- Datum: x = 0 at the end faces of an ABS frame, positive toward the user's palm; y from the centre line, positive toward the index finger.
- Job: joins the frame's two rails, 133 mm apart, and holds a soft grip tube in the palm of a hand exerciser.
- Frame: a tenon at each of y = ±67.7, 7.6 mm wide, 8.4 mm thick and 6 mm long, beside a flat foot face that reaches |y| = 76.
- Grip tube: 20 mm bore, 105 mm long, pushed on from one end. Its bore, 63 mm round, can stretch to 70 mm. Axis through x = 5.5, y = -4.5, slanted 8° with the index end nearer the fingers.
- A sliding finger piece stops against x = 0 at |y| = 60 to 61. Its edge then stands at x = -14 at y = 31, -8.5 at y = 0 and -3 at y = -38.
- The web of the thumb needs room at the index end.
- Palm load: 270 N toward the fingers.
- Sweat, soapy water. 50,000 a year.

The palm bends this bar between the rails, and the tube has to slide over it, so I want a deep section with smooth lengthwise faces. It is a channel with a round back, open toward the fingers, 16.5 mm wide and about 20 mm deep under the tube, with 3 mm walls. A keel down the middle adds a third wall. With 270 N at mid-span, 270 × 133/4 over about 600 mm³ gives 15 MPa. The section is at most 67 mm round, so the tube grips it.

ABS matches the frame and takes solvent cement. Sockets 0.1 to 0.15 mm clear of the tenons leave room for the cement, and the load presses the joints home. The pads beside them are solid where the finger piece lands.

The back steps in near the index end to clear the web of the thumb. The neck there is the section to watch in a life test.

One mould pull along x forms the channel, keel and sockets.

CAD program (CadQuery, mm):

```python
"""Palm bar."""

import math

import cadquery as cq

DRAFT = 1
SLOPE = math.tan(math.radians(DRAFT))
REACH = 30  # how far drafted cuts run on
RAIL_Y = 66.5
TENON_L, TENON_W, TENON_T, TENON_Y = 6, 7.6, 8.4, RAIL_Y + 1.2
CEMENT = 0.1  # solvent cement round each tenon
PALM_W, PALM_R, PALM_WALL, PALM_Y, CHANNEL_Y, RIM_R = 16.5, 5, 3, 76, 60, 1.5
PALM_BACK = [(13.5, 75.5), (13, 60), (5.5, 49), (11, 31), (21, -40), (15, -75.5)]  # corners of the back, from the index end
PALM_BACK_R = [9, 15, 14, 40, 80, 8]
PALM_RIM = [(0, 58.5), (-9.5, 53), (-8.5, 25), (4, -54), (0, -58)]  # corners of the open side's rim, from the index end
PALM_RIM_R = [3.5, 10, 100, 6, 2.5]
KEEL_ENDS, KEEL_RAMP = [(-9, 40), (2, -44)], 45  # a third wall, down the middle of the channel


def rounded_outline(points, radii):
    """A closed outline, its first corners rounded to the radii and the rest left sharp."""
    wire = cq.Wire.makePolygon([cq.Vector(x, y, 0) for x, y in points], close=True)
    for (x, y), radius in zip(points, radii):
        corner = cq.Workplane(obj=wire).vertices(cq.NearestToPointSelector((x, y, 0)))
        wire = wire.fillet2D(radius, corner.vals())
    return wire


def palm_body(inset=0):
    """The palm bar's round-backed body, carried on past its rim; with an inset, the room inside it."""
    top, bottom = (-REACH, PALM_Y + REACH * SLOPE), (-REACH, -PALM_Y - REACH * SLOPE)
    outline = rounded_outline([*PALM_BACK, bottom, top], PALM_BACK_R)
    if inset:
        outline = outline.offset2D(-inset, "intersection")[0]
    thickness = PALM_W - 2 * inset
    half = (
        cq.Workplane()
        .add(outline)
        .toPending()
        .extrude(thickness)
        .translate((0, 0, -thickness / 2))
        .faces(">Z")
        .edges("not <X")
        .fillet(PALM_R - inset)
        .rotate((0, 0, 0), (0, 1, 0), DRAFT)
    )
    upper = cq.Workplane().box(4 * REACH, 4 * PALM_Y, 2 * REACH, centered=(True, True, False))
    return half.intersect(upper).mirror("XY", union=True)


def before_palm_rim(reach):
    """All that lies on the open side of the palm bar's rim."""
    outline = rounded_outline(
        [*PALM_RIM, (0, -reach), (-reach, -reach), (-reach, reach), (0, reach)], PALM_RIM_R
    )
    return cq.Workplane().add(outline).toPending().extrude(2 * reach).translate((0, 0, -reach))


body, inside, front = palm_body(), palm_body(PALM_WALL), before_palm_rim(2 * PALM_Y)

# The channel
wide, narrow = CHANNEL_Y + REACH * SLOPE, CHANNEL_Y - REACH * SLOPE
channel = (
    cq.Workplane(origin=(0, 0, -PALM_W))
    .polyline([(-REACH, -wide), (REACH, -narrow), (REACH, narrow), (-REACH, wide)])
    .close()
    .extrude(2 * PALM_W)
)

# The keel stiffens it and carries the grip tube across the open side; it runs out on a ramp at each end
thick, thin = (PALM_WALL + REACH * SLOPE) / 2, (PALM_WALL - REACH * SLOPE) / 2
(x0, y0), (x1, y1) = KEEL_ENDS
ramp = 1 / math.tan(math.radians(KEEL_RAMP))
keel_run = (
    cq.Workplane(origin=(0, 0, -REACH))
    .polyline(
        [
            (-REACH, y0 + (-REACH - x0) * ramp),
            (REACH, y0 + (REACH - x0) * ramp),
            (REACH, y1 - (REACH - x1) * ramp),
            (-REACH, y1 - (-REACH - x1) * ramp),
        ]
    )
    .close()
    .extrude(2 * REACH)
)
keel = (
    cq.Workplane("XZ", origin=(0, PALM_Y, 0))
    .polyline([(-REACH, -thin), (REACH, -thick), (REACH, thick), (-REACH, thin)])
    .close()
    .extrude(2 * PALM_Y)
    .intersect(keel_run)
)

# A socket for each tenon
room = 2 * CEMENT + TENON_L * SLOPE
sockets = (
    cq.Workplane("YZ")
    .pushPoints([(TENON_Y, 0), (-TENON_Y, 0)])
    .rect(TENON_W + room, TENON_T + room)
    .extrude(REACH, taper=DRAFT / 2)
)
hollow = channel.cut(keel).union(sockets).intersect(inside)


def on_rim(edge):
    """Whether an edge runs round the rim, not across it from side to side."""
    middle = cq.Vertex.makeVertex(*edge.positionAt(0.5).toTuple())
    return abs(edge.Center().z) > 1 and middle.distance(front.val()) < 1e-3


palm = body.cut(front).edges().filter(on_rim).fillet(RIM_R).cut(hollow)

result = palm
```
